- The owner turns this by hand to close the clamp ring round a filter tank, and takes it right off to open the tank.
- Datum: the flat lug face that it presses on, on the bolt's axis; distances run outward in mm.
- An M8 bolt comes through the lug and ends 31 out when the ring is closed.
- The bolt pulls with up to 1.3 kN. About 2.5 N·m of hand torque is wanted; much over 4 N·m would break the ring.
- The ring curves away beside it: radius 212.5 about an axis that lies 231 to the side of the bolt and 22 behind the lug face.
- The pump's terminal box stands across the bolt's line, 56 out. As the knob is unscrewed, the ring opens and draws the bolt back through the lug, so the knob need not travel the bolt's length to come off.
- Wet, sunlit, used a few times a season.
- 30,000 a year.

Plastic threads would wear on the steel bolt, so the knob is PA6-GF30 moulded round a stainless M8 nut. The nut lies behind a 4.5 mm floor. It presses on about 83 mm² of plastic, so 1.3 kN gives 16 MPa.

Three lobes reach a 24 mm radius, enough for a hand without inviting a tool. Turned toward the ring, a lobe comes to about 207 mm from the ring's axis. The ring's surface is farther out than that until about 26 mm from the lug face, so a lobe nearer than that would strike it. The lobes therefore start at 30 mm, on a 22 mm neck, and end at 42 mm, 14 mm short of the terminal box.

The bore is open right through, so the bolt's end can pass the nut. Lobes and hub are hollowed from the outer end to keep the walls even. The neck's end is the flat face that turns on the lug.

The model, in CadQuery:

```python
"""Knob."""

from math import cos, radians, tan
import cadquery as cq

DRAFT = 0.6
SLOPE = tan(radians(DRAFT))
WALL, THIN = 4, 3  # round the hub's hollow, and elsewhere
KNOB_R, KNOB_HUB, KNOB_NECK, KNOB_L, KNOB_FLOOR, KNOB_NUT_H = 24, 22, 30, 42, 4.5, 6.8


def make_lobe(z0, z1, draft=DRAFT, inset=0):
    """One lobe along x, moved in all round by inset at z0, narrowing toward z1, up or down."""
    end, side, radius = KNOB_R - inset, 9.5 - inset, 6 - inset
    plane = cq.Plane(origin=(0, 0, z0), xDir=(1, 0, 0), normal=(0, 0, 1 if z1 > z0 else -1))
    return (
        cq.Workplane(plane)
        .moveTo(inset, -side)
        .lineTo(end - radius, -side)
        .tangentArcPoint((radius, radius))
        .lineTo(end, side - radius)
        .tangentArcPoint((-radius, radius))
        .lineTo(inset, side)
        .close()
        .extrude(abs(z1 - z0), taper=draft)
    )


def post(d, z0, z1, slope=SLOPE):
    """A round boss or cored hole, d across at z0."""
    return (
        cq.Workplane("XZ")
        .polyline([(0, z0), (d / 2, z0), (d / 2 - abs(z1 - z0) * slope, z1), (0, z1)])
        .close()
        .revolve(360, (0, 0), (0, 1))
    )


def make_nut(d, across_flats, height):
    return (
        cq.Workplane("XY")
        .polygon(6, across_flats / cos(radians(30)))
        .circle(d / 2)
        .extrude(height)
    )


# It is moulded round its nut
lobe = make_lobe(KNOB_NECK, KNOB_L, 2)
pocket = make_lobe(KNOB_L, KNOB_NECK + THIN, inset=THIN)
over = KNOB_FLOOR + KNOB_NUT_H + THIN

knob = cq.Workplane("XY")
for angle in (180, 300, 60):
    knob = knob.union(lobe.rotate((0, 0, 0), (0, 0, 1), angle))
for angle in (180, 300, 60):
    knob = knob.cut(pocket.rotate((0, 0, 0), (0, 0, 1), angle))

knob = (
    knob
    .union(post(KNOB_HUB, KNOB_NECK, 0))
    .union(post(KNOB_HUB, KNOB_NECK, KNOB_L))
    .cut(post(KNOB_HUB - 2 * WALL, KNOB_L, over))
    .cut(post(9, over, KNOB_FLOOR))
    .cut(post(9, 0, KNOB_FLOOR))
    .cut(make_nut(8, 13, KNOB_NUT_H).translate((0, 0, KNOB_FLOOR)))
)

result = knob
```
